A cabinet door hangs on two of these, one at its foot pushed up from below and one at its head dropped in from above. They must go in by hand when the door is hung, stay in, and come out again for service.

- Each passes a stack with 8.4 mm holes: a 4 mm frame plate, thin sheets and a gap, then a 4 mm bar inside the door.
- From the outer face of the plate to the inner face of the bar is 12.3 mm at the foot and 12.7 mm at the head.
- Weld scatter and paint may add up to 1 mm.
- Side load at the door's stop: 2.4 kN each.
- Dry indoor air; seldom turned.
- 4,000 a year, the same part at both places.

I take 8 mm for the shank, which leaves 0.4 mm of play in the holes. If the thin sheets carry nothing, the load passes between the middles of plate and bar, 9.7 mm apart at worst, with 1 mm of scatter and paint in the thicker stack. The pin bends in an S: 2,400 x 9.7 / 2 = 11.6 N·m on 50 mm3, about 230 MPa. Drawn free-cutting steel 11SMnPb30 stands that and turns quickly.

A 12 mm head, 2 mm thick, stops it on the plate. At the other end a groove takes a bought 6 mm snap clip, so no thread or tool access is needed outside. The groove starts 14.5 mm from the head, which leaves 1.8 mm past the thicker stack for scatter and paint, and it lies outside the loaded length, so its 6 mm core does not weaken the pin.

The shank is 18 mm long. A 0.5 mm chamfer at its tip helps it into the holes, and zinc plating suits dry air.

The model, in FreeCAD:

```python
"""Hinge pin."""

import FreeCAD as App
import Part
from FreeCAD import Vector

PIN_D, PIN_L, PIN_HEAD_D, PIN_HEAD_H = 8, 18, 12, 2
GROOVE_D, GROOVE_AT, GROOVE_W, PIN_CHAMFER = 6, 14.5, 0.8, 0.5  # the clip leaves 1.8 for weld scatter and coat

head = Part.makeCylinder(PIN_HEAD_D / 2, PIN_HEAD_H)
shank = Part.makeCylinder(PIN_D / 2, PIN_L, Vector(0, 0, -PIN_L))
pin = head.fuse(shank).removeSplitter()
end_edges = [
    e for e in pin.Edges
    if abs(e.CenterOfMass.z - PIN_HEAD_H) < 1e-4 or abs(e.CenterOfMass.z + PIN_L) < 1e-4
]
pin = pin.makeChamfer(PIN_CHAMFER, end_edges)

groove_base = Vector(0, 0, -GROOVE_AT - GROOVE_W)
groove = Part.makeCylinder(PIN_HEAD_D / 2, GROOVE_W, groove_base).cut(
    Part.makeCylinder(GROOVE_D / 2, GROOVE_W, groove_base)
)

result = pin.cut(groove)
Part.show(result)
```
